Arm that carries the left front caster wheel of a robotic mower and turns with it. Datum: the swivel axis at ground level; x forward, y to the left, z up, in mm.

A 14 mm pin collar stands on the arm's top face at z 100; below it the pin has a 10 mm spigot, to be welded in. The wheel is 92 across and 40 wide, centred on y 0, with its axle at x −29, z 46. The axle is an M8 screw that comes from the left and clamps the arm against a spacer ending at y 28. Long grass must not jam between arm and wheel. The caster normally carries 25 N; a kerb may push it sideways with 100 N at the ground. It is wet most of the season. Volume is 2,000 a year, too few for a press tool.

I hold the wheel from one side only. The inner side stays open, so grass falls out instead of packing between two legs, and the part needs just one bend.

It is 304 stainless sheet, laser-cut and bent, which needs no die and welds well to the pin. The kerb decides the thickness: 100 N at the ground gives about 9,800 N mm in the top plate beside the pin's collar. A section 32 wide and 4 thick has a modulus of 85 mm³, so the stress is 115 MPa, well inside what 304 takes.

The plate's underside is at 96, 4 higher than the top of the tyre. The bend has an inside radius of 12 and brings the leg down at y 28, where it meets the spacer and leaves 8 beside the tyre. From there the leg sweeps back to a round eye of 17 radius about the axle, with an 8.4 hole.

The model, in CadQuery:

```python
"""Left fork."""

import math
import cadquery as cq

CASTER_R = 46
CASTER_TRAIL = 29
FORK_T, FORK_W, FORK_TOP, FORK_LEG, FORK_BEND, FORK_EYE, PIN_SPIGOT = 4, 32, 100, 28, 12, 17, 10
FORK_KNEE = FORK_TOP - FORK_T - FORK_BEND


def polar(r, degrees):
    return r * math.cos(math.radians(degrees)), r * math.sin(math.radians(degrees))


def fork_leg():
    """The leg in (x, z): straight from the bend, then swept back to the eye round the axle."""
    eye, half = (-CASTER_TRAIL, CASTER_R), FORK_W / 2
    front, rear = ((eye[0] + x, eye[1] + z) for x, z in (polar(FORK_EYE - 0.1, -20), polar(FORK_EYE - 0.1, 120)))
    leg = (
        cq.Workplane("XZ", origin=(0, FORK_LEG, 0))
        .polyline([(-half, FORK_KNEE), (-half, FORK_KNEE - 8), rear, front, (half, FORK_KNEE - 17), (half, FORK_KNEE)])
        .close()
        .extrude(-FORK_T)
        .edges("|Y")
        .filter(lambda e: abs(abs(e.Center().x) - half) < 0.01 and e.Center().z < FORK_KNEE - 1)
        .fillet(14)
    )
    boss = cq.Workplane("XZ", origin=(0, FORK_LEG, 0)).moveTo(*eye).circle(FORK_EYE).extrude(-FORK_T)
    bore = cq.Workplane("XZ", origin=(0, FORK_LEG, 0)).moveTo(*eye).circle(4.2).extrude(-FORK_T)
    return leg.union(boss).cut(bore)


start = FORK_LEG - FORK_BEND
plate = (
    cq.Workplane("XY", origin=(0, 0, FORK_TOP - FORK_T))
    .moveTo(-FORK_W / 2, start)
    .lineTo(-FORK_W / 2, 0)
    .threePointArc((0, -FORK_W / 2), (FORK_W / 2, 0))
    .lineTo(FORK_W / 2, start)
    .close()
    .moveTo(0, 0)
    .circle(PIN_SPIGOT / 2)
    .extrude(FORK_T)
)
bend = (
    cq.Workplane("XZ", origin=(0, start, FORK_KNEE))
    .moveTo(0, FORK_BEND + FORK_T / 2)
    .rect(FORK_W, FORK_T)
    .revolve(90, (0, 0, 0), (-1, 0, 0))
)

result = plate.union(bend).union(fork_leg())
```
